This is the turning outside of a drum motor for washed-down food conveyors. Distances run from the end face at the gear side.

- Sprockets slide along its 127 mm outside; three key rods are welded to it.
- It is 492 mm long between the flanges' rims.
- Gear-side flange: spigot 121.1 mm for 20 mm, then 120.92 mm to 28 mm, where retaining compound bonds it to the shell. It drives the shell with 113 N m, and 450 N m in a jam.
- An internal gear on this flange, 120 mm across, lies from 28 mm to 52 mm in and turns with the shell.
- Gear wheels inside reach 59.4 mm from the axis as far in as 112 mm, and 58.5 mm as far in as 129 mm. Beyond them the standing motor is 114 mm across.
- Far flange: spigot 120.92 mm, 10 mm long. A 120.7 mm ring behind it reaches 23.1 mm in from the far end, and pulls on a 2.5 mm wire ring centred 13 mm from that end, with about 20 kN from six M6 screws tightened to 4 N m.
- Both spigots carry O-rings that must slide in unhurt.
- Belt pull 1,780 N; hot oil inside, caustic foam outside.
- 1,000 a year.

Foam and welding both suit 304, and tube saves boring out a solid bar. I turn the outside to 127 mm and leave the tube's 118 mm bore wherever nothing needs more, which keeps a 4.5 mm wall.

Both ends are bored to 121 mm. At the gear side the seat runs 135 mm deep, because the tube's bore has a radius of only 59 mm: the internal gear reaches 60 and one wheel 59.4, and the other wheel would clear it by just 0.5. At the far end 25 mm is enough for the flange and its ring. The wall there is 3 mm. Stretching it 0.1 mm over the gear flange gives about 0.1 / 121 × 193,000 = 160 MPa. It then grips with 160 × 3 / 60.5 = 7.9 MPa over some 15.5 mm, clear of the O-ring's groove and the chamfers. At a friction of 0.15 that holds about 420 N m, and less if the fit comes out loose: enough for 113 N m, but not for a jam. The jam's 450 N m therefore needs the retaining compound, which could carry all of it at under 3 MPa of shear on its 8 mm, so it must not be left out.

The wire ring sits half in the wall, in a groove 2.65 mm wide with a 123.5 mm floor. That leaves 1.75 mm of steel, the thinnest place in the shell. Chamfers of 1 mm lead the O-rings in. The seats are bored after the rods are welded on, since welding distorts the tube.

The model, in OpenSCAD:

```openscad
// Shell.

$fn = 180;

EDGE = 0.5;
SEAT_EDGE = 1;
SHELL_D = 127;
SHELL_L = 492;
SHELL_BORE = 118;  // the tube's own bore is left only where nothing fits it
SEAT_D = 121;
SEAT_L = 25;
GEAR_SEAT_L = 135;
SPRING_WIRE = 2.5;
SPRING_GROOVE_W = 2.65;
SPRING_Z = -13;

SHELL_OUT = [
    [SHELL_D / 2 - EDGE, -SHELL_L],
    [SHELL_D / 2, -SHELL_L + EDGE],
    [SHELL_D / 2, -EDGE],
    [SHELL_D / 2 - EDGE, 0],
];

SHELL_IN = [
    [SEAT_D / 2 + SEAT_EDGE, 0],
    [SEAT_D / 2, -SEAT_EDGE],
    [SEAT_D / 2, -GEAR_SEAT_L],
    [SHELL_BORE / 2, -GEAR_SEAT_L],
    [SHELL_BORE / 2, SEAT_L - SHELL_L],
    [SEAT_D / 2, SEAT_L - SHELL_L],
    [SEAT_D / 2, -SHELL_L + SEAT_EDGE],
    [SEAT_D / 2 + SEAT_EDGE, -SHELL_L],
];

// Section of a groove, as (radius, z).
module groove(inner_d, outer_d, middle, width) {
    translate([inner_d / 2, middle - width / 2])
        square([(outer_d - inner_d) / 2, width]);
}

module shell() {
    rotate_extrude()
        difference() {
            polygon(concat(SHELL_OUT, SHELL_IN));
            groove(SHELL_BORE, SEAT_D + SPRING_WIRE, -SHELL_L - SPRING_Z, SPRING_GROOVE_W);
        }
}

shell();
```
